This is the glossy colour accent on the roof of a mini quadcopter. It changes colour each season, and it also has to hold up the video board under the roof.

Datum: body centre, z = 0 at the ground, nose to -x. The roof is a dome of 110 radius with its top at z = 23.1. It will be recessed 0.4 to your outline. Stay within 26 x 26 and clear two raised areas:
- the nose, 4.3 to either side of the centreline, with a round end at x = 0.1, widening forward of x = -9.3;
- the key's pad, a 5.3 radius about x = 11.6.

The roof has 1.3 holes at (±7.5, ±8.9) with flat inner seats at z = 21.0, and two more at (-1.25, ±7.7). The video board is 1.1 g, 14 wide across y, centred on the last pair, with its underside at z = 20.2. Foam tape between it and the roof keeps it from sliding or tipping. No fastener may show from above.

The panel has to pass a nose in front and a key behind, so it becomes an H, 23.4 long and 23.8 wide, with curved bays round both. It is moulded in ABS, which takes a gloss and can be formed hot.

It follows the dome and is 1 thick: 0.4 sunk, which hides its edge, and 0.6 proud, with a 0.4 radius on the rim.

Six pegs of 1.2 go through the roof and are staked from inside, so nothing shows on top. Four get 2.0 heads against the seats at z = 21.0. The other two stand 0.1 outside the video board's edges. Their 2.8 heads lap 0.7 under the board and carry it without screws. The pegs are moulded longer by the volume that each head needs.

The part in CadQuery (millimetres):

```python
"""Top panel, as staked; make_top_panel(staked=False) gives it as moulded, with long straight pegs."""

import math
import cadquery as cq

GAP = 0.1
CROWN_Z, CROWN_R = 23.1, 110  # the top is part of a sphere
BEVEL_Z = 17.5
TRIM_SINK, TRIM_LIFT, TRIM_EDGE = 0.4, 0.6, 0.4
PANEL_SIDE, PANEL_FRONT, PANEL_REAR, PANEL_LEG_R = 11.9, -11.4, 12, 3
PANEL_BAY_X, PANEL_SCOOP_X = -3.8, 11.3  # centres of the curves round the nose and the key
PEG_X, PEG_Y, PEG_D, PEG_SEAT_Z, PEG_HEAD_D, PEG_HEAD = 7.5, 8.9, 1.2, 21, 2, 0.4
VIDEO_X, VIDEO_SIZE, VIDEO_Z, VIDEO_HEAD_D = -1.25, (15.5, 14, 0.8), 20.2, 2.8  # two of the panel's pegs are staked over its edges
PEGS = [(x, y) for x in (-PEG_X, PEG_X) for y in (-PEG_Y, PEG_Y)]
VIDEO_PEGS = [(VIDEO_X, side * (VIDEO_SIZE[1] / 2 + GAP + PEG_D / 2)) for side in (-1, 1)]


def crown_at(x, y=0):
    return CROWN_Z - CROWN_R + math.sqrt(CROWN_R**2 - x * x - y * y)


def crown(lift=0):
    """All that lies under the body's top, raised by lift."""
    return cq.Workplane("YZ", origin=(0, 0, CROWN_Z - CROWN_R)).sphere(CROWN_R + lift)


def panel_outline():
    """An H whose legs end in half circles."""
    leg_y, radius = PANEL_SIDE - PANEL_LEG_R, PANEL_LEG_R
    front_x, rear_x = PANEL_FRONT + PANEL_LEG_R, PANEL_REAR - PANEL_LEG_R
    reach = math.hypot(PANEL_SCOOP_X - rear_x, leg_y)
    meet_x = rear_x + (PANEL_SCOOP_X - rear_x) / reach * radius
    meet_y = leg_y - leg_y / reach * radius
    bay = leg_y - radius
    return (
        cq.Workplane("XY", origin=(0, 0, BEVEL_Z))
        .moveTo(PANEL_BAY_X, bay)
        .lineTo(front_x, bay)
        .threePointArc((front_x - radius, leg_y), (front_x, leg_y + radius))
        .lineTo(rear_x, leg_y + radius)
        .threePointArc((rear_x + radius, leg_y), (meet_x, meet_y))
        .threePointArc((PANEL_SCOOP_X - (reach - radius), 0), (meet_x, -meet_y))
        .threePointArc((rear_x + radius, -leg_y), (rear_x, -leg_y - radius))
        .lineTo(front_x, -leg_y - radius)
        .threePointArc((front_x - radius, -leg_y), (front_x, -bay))
        .lineTo(PANEL_BAY_X, -bay)
        .threePointArc((PANEL_BAY_X + bay, 0), (PANEL_BAY_X, bay))
        .close()
    )


def trim_plate():
    return (
        panel_outline()
        .extrude(CROWN_Z + 2 - BEVEL_Z)
        .intersect(crown(TRIM_LIFT))
        .faces("%SPHERE")
        .edges()
        .fillet(TRIM_EDGE)
        .cut(crown(-TRIM_SINK))
    )


def make_top_panel(staked=True):
    panel = trim_plate()
    for pegs, seat, head_d in ((PEGS, PEG_SEAT_Z, PEG_HEAD_D), (VIDEO_PEGS, VIDEO_Z, VIDEO_HEAD_D)):
        end = seat if staked else seat - PEG_HEAD * (head_d / PEG_D) ** 2  # with the length of peg that makes a head
        panel = panel.union(
            cq.Workplane("XY", origin=(0, 0, end))
            .pushPoints(pegs)
            .circle(PEG_D / 2)
            .extrude(crown_at(*pegs[0]) - end)
        )
        if staked:
            panel = panel.union(
                cq.Workplane("XY", origin=(0, 0, seat - PEG_HEAD))
                .pushPoints(pegs)
                .circle(head_d / 2)
                .extrude(PEG_HEAD)
            )
    return panel


result = make_top_panel()
```
